A lamp's telescopic column has a 22 mm tube sliding in the 24 mm bore of the next; this part fills the gap at the inner tube's lower end, keeps it steady and stops it from being pulled out. Measured from that lower end, the inner tube has a 4 mm hole through both its 0.7 mm walls at 20 mm, and a narrower tube with a 20.2 mm bearing runs in its 20.6 mm bore, so nothing may stand into that bore. At full height the part strikes a fixed shoulder with a 22.2 mm bore, under a pull of up to 200 N shared by two parts, one on each side of the tube; every millimetre of length is lost from the travel, and 40,000 are needed a year.

The gap is only 1 mm a side, so the guide is a thin half shell in unfilled nylon, PA6, which slides well on aluminium. It is injection moulded, 0.8 mm thick and 40 mm long. Its outside is 23.6 mm across, which leaves 0.4 mm of play in the bore.

A 3.8 mm peg enters the tube's hole and ends flush with the inner wall, clear of the next tube. No glue or screw is needed: once inside the outer tube, the shell can move out by 0.4 mm at most, while the peg sits 0.7 mm deep.

At the stop, the shell's end overlaps the shoulder by 0.7 mm. Each peg takes 100 N, or about 9 MPa in shear. The two shells leave 2 mm between their edges, so they never meet before they seat on the tube.

CAD program (FreeCAD, mm):

```python
"""Large guide."""

import FreeCAD as App
import Part
from FreeCAD import Vector

PLAY = 0.2  # of the peg in its hole
TUBES = ((26, 1), (22, 0.7), (19, 0.7), (16, 1))  # diameter, wall
GUIDE_L, PEG_D, GUIDE_GAP, GUIDE_PLAY = 40, 4, 1, 0.4


def make_guide(i):
    """Half shell pegged into the end of the next tube and shut in by tube i; z = 0 is at the peg, 20 mm above that tube's lower end"""
    (outer, outer_wall), (d, wall) = TUBES[i:i + 2]
    half = Part.makeBox(
        outer, outer, GUIDE_L, Vector(-outer / 2, GUIDE_GAP, -GUIDE_L / 2)
    )
    peg = Part.makeCylinder(
        (PEG_D - PLAY) / 2, wall + 0.2, Vector(0, d / 2 - wall, 0), Vector(0, 1, 0)
    )
    bottom = Vector(0, 0, -GUIDE_L / 2)
    shell = Part.makeCylinder(
        (outer - GUIDE_PLAY) / 2 - outer_wall, GUIDE_L, bottom
    ).cut(Part.makeCylinder(d / 2, GUIDE_L, bottom))
    return shell.common(half).fuse(peg).removeSplitter()


result = make_guide(0)
Part.show(result)
```
